Water enters and leaves the UV chambers of a purifier through steel elbows. Design the connection that joins an elbow to the chamber's thin wall.

- Yearly need: 2,000.
- The chamber is a 316 tube, 38 mm outside with a 1.5 mm wall. It has a 14 mm hole, square to its axis, for each connection.
- The elbow has a G1/8 male thread 7 mm long and seals with an O-ring on a flat face round the thread. Its hexagon is 14 mm across flats.
- Inside the tube, a quartz sleeve leaves a 6 mm wide ring for the water. Nothing may stick into it.
- The joint to the tube is permanent and must hold 9 bar; working pressure is 3 bar.
- It carries ultrapure water at 5 to 35 °C, in 185 or 254 nm light.

A 1.5 mm wall is less than two turns of a G1/8 thread, so the thread needs a socket of its own. It is turned from stainless steel 316, which welds to the tube and isn't harmed by the light.

A 13.9 mm spigot drops into the 14 mm hole and locates the socket for welding. It is 1.5 mm long, as thick as the wall, so it doesn't reach into the water gap. The 16 mm body behind it rests on the crown of the tube. The weld has to fill up to 1.8 mm under the shoulder where the tube curves away.

The thread is 11.5 mm deep. A tap's lead takes about three pitches, 2.7 mm, which leaves 8.8 mm for the elbow's 7 mm. The body stands 16.5 mm out from the wall, so the thread ends 5 mm short of it, away from the weld. The body's flat end is the face for the O-ring.

The model, in build123d:

```python
"""UV port."""

from functools import cache
from build123d import *

G18 = (9.73, 0.907)
G18_DRILL = 8.8
G18_DEPTH = 11.5
UV_WALL = 1.5
UV_BOSS = (16, 18)
UV_PORT_D = 13.9
UP = (Align.CENTER, Align.CENTER, Align.MIN)
Z = Vector(0, 0, 1)
CUT = Mode.SUBTRACT


def rod(start, way, d, length, mode=Mode.ADD):
    add(Solid.make_cylinder(d / 2, length, Plane(start, z_dir=way)), mode=mode)


def bore(start, way, d, depth):
    rod(start, way, d, depth, CUT)


@cache
def make_uv_port():
    """A G1/8 socket, welded into the tube with its shoulder on the wall."""
    with BuildPart() as port:
        Cylinder(UV_PORT_D / 2, UV_WALL, align=UP)
        rod((0, 0, UV_WALL), Z, UV_BOSS[0], UV_BOSS[1] - UV_WALL)
        Hole(G18_DRILL / 2)
        bore((0, 0, UV_BOSS[1]), -Z, G18[0], G18_DEPTH)
    return port.part


result = make_uv_port()
```
